This is the bottom of an electrical cabinet, 600 x 410 mm outside, that also carries a table on its walls. Datum: the middle of its underside, x to the right, y to the back.

- It rests on a frame of 40 mm wide tubes, flush with the cabinet's outline. M6 bolts come up at x = ±240, y = ±185; their far side is hard to reach.
- Side and back walls stand on its edge. The front is open for 560 mm.
- The door's lower pivot, M5, is at (266, −195), on a face 30 mm up. A door stop, M4, is at (60, −181) on the same face.
- Power supply: four M4 at (−170 ± 25, 10 ± 75). Circuit board: four M3 at (130 ± 60, 40 ± 40). Earth stud: M4 at (−235, 145).
- Four M16 cable glands near the back; cooling air from below.
- 30 a year.

One sheet of 1.5 mm DC01, laser-cut and folded, is floor and door sill together. The walls stand directly above the tubes, so a load in the middle of the table only squeezes the sheet.

The open front has no wall to stiffen it. There the edge is folded 30 mm up and 40 mm back, which also makes the raised face for the door's pivot and stop. A 1.5 mm relief at each end of the sill separates the fold from the flat corners.

The tray bolts get 8.7 mm holes for self-clinching nuts, since a loose nut would be hard to hold there. The door stop gets a 5.4 mm hole for another such nut. Eight slots of 80 x 4 mm let air in between supply and board. All holes are cut in the flat.

The model, in FreeCAD:

```python
"""Cabinet floor."""

import FreeCAD as App
import Part
from FreeCAD import Vector

TRAY_TUBE = (40, 25)
SHEET_T = 1.5
CLEAR = {2: 2.4, 3: 3.4, 4: 4.5, 5: 5.5, 6: 6.6, 8: 9}  # clearance holes
CLINCH_HOLE = {4: 5.4, 6: 8.7}
GLAND_HOLE = 16.2  # M16 cable gland
EDGE = 0.5  # gap between the sill and each side of the opening
CABINET_W = 600
CABINET_D = 410
TRAY_W = CABINET_D - TRAY_TUBE[0]
TRAY_BOLT_X = 240
FRONT = -CABINET_D / 2
JAMB, SILL_H, SILL_D = 20, 30, 40
OPENING_W = CABINET_W - 2 * JAMB
DOOR_D = 20
DOOR_HEEL = 12
DOOR_GAP = 2
PIVOT_X, PIVOT_Y = OPENING_W / 2 - DOOR_GAP - DOOR_HEEL, FRONT + DOOR_D / 2
PIVOT_HOLE = 5.2
STOP_SLEEVE = (8, 10)
DOOR_STOP = (60, FRONT + DOOR_D + STOP_SLEEVE[0] / 2)
SUPPLY_AT, SUPPLY_HOLES = (-170, 10), (50, 150)
BOARD_AT = (130, 40)
BOARD_HOLES = (120, 80)
FLOOR_GLANDS = ((-40, 100), (-160, 135), (-125, 135), (-90, 135))  # ring cord, mains, console cables, motor cables
EARTH_AT, FLOOR_SLOTS, FLOOR_SLOT = (-235, 145), (-50, -60), (80, 4)
SIDES = (-1, 1)


def corners(size):
    return [(i * size[0] / 2, j * size[1] / 2) for i in SIDES for j in SIDES]


def hole(x, y, diameter, z=0):
    return Part.makeCylinder(diameter / 2, SHEET_T, Vector(x, y, z))


def slot(x, y, length, width):
    r = width / 2
    s = length / 2 - r
    a, b = Vector(x - s, y - r, 0), Vector(x + s, y - r, 0)
    c, d = Vector(x + s, y + r, 0), Vector(x - s, y + r, 0)
    outline = Part.Wire([
        Part.LineSegment(a, b).toShape(),
        Part.Arc(b, Vector(x + length / 2, y, 0), c).toShape(),
        Part.LineSegment(c, d).toShape(),
        Part.Arc(d, Vector(x - length / 2, y, 0), a).toShape(),
    ])
    return Part.Face(outline).extrude(Vector(0, 0, SHEET_T))


def cabinet_deck():
    """A plate that covers the walls' cut rim, its front edge folded between two reliefs into the sill of the opening."""
    start, half = FRONT + 4 * SHEET_T, OPENING_W / 2 - EDGE

    plate = Part.makeBox(CABINET_W, CABINET_D, SHEET_T, Vector(-CABINET_W / 2, FRONT, 0))
    upright = [e for e in plate.Edges if e.BoundBox.ZLength > SHEET_T / 2]
    plate = plate.makeFillet(2 * SHEET_T, upright)
    plate = plate.cut(Part.makeBox(2 * (half + SHEET_T), start - FRONT, SHEET_T, Vector(-half - SHEET_T, FRONT, 0)))

    section = [
        (FRONT + SILL_D, SILL_H),
        (FRONT, SILL_H),
        (FRONT, 0),
        (start, 0),
        (start, SHEET_T),
        (FRONT + SHEET_T, SHEET_T),
        (FRONT + SHEET_T, SILL_H - SHEET_T),
        (FRONT + SILL_D, SILL_H - SHEET_T),
    ]
    outline = Part.makePolygon([Vector(-half, y, z) for y, z in section + section[:1]])
    sill = Part.Face(outline).extrude(Vector(2 * half, 0, 0))
    for y, radius in ((FRONT, 2 * SHEET_T), (FRONT + SHEET_T, SHEET_T)):
        bends = [e for e in sill.Edges if e.BoundBox.XLength > half and abs(e.CenterOfMass.y - y) < 0.01]
        sill = sill.makeFillet(radius, bends)

    return plate.fuse(sill).removeSplitter()


holes = [hole(x, y, CLINCH_HOLE[6]) for x, y in corners((2 * TRAY_BOLT_X, TRAY_W))]
holes += [hole(SUPPLY_AT[0] + x, SUPPLY_AT[1] + y, CLEAR[4]) for x, y in corners(SUPPLY_HOLES)]
holes.append(hole(*EARTH_AT, CLEAR[4]))
holes += [hole(BOARD_AT[0] + x, BOARD_AT[1] + y, CLEAR[3]) for x, y in corners(BOARD_HOLES)]
holes += [hole(x, y, GLAND_HOLE) for x, y in FLOOR_GLANDS]
holes += [slot(FLOOR_SLOTS[0], FLOOR_SLOTS[1] + (i - 3.5) * 3 * FLOOR_SLOT[1], *FLOOR_SLOT) for i in range(8)]
holes.append(hole(PIVOT_X, PIVOT_Y, PIVOT_HOLE, SILL_H - SHEET_T))
holes.append(hole(*DOOR_STOP, CLINCH_HOLE[4], SILL_H - SHEET_T))

result = cabinet_deck().cut(holes)
Part.show(result)
```
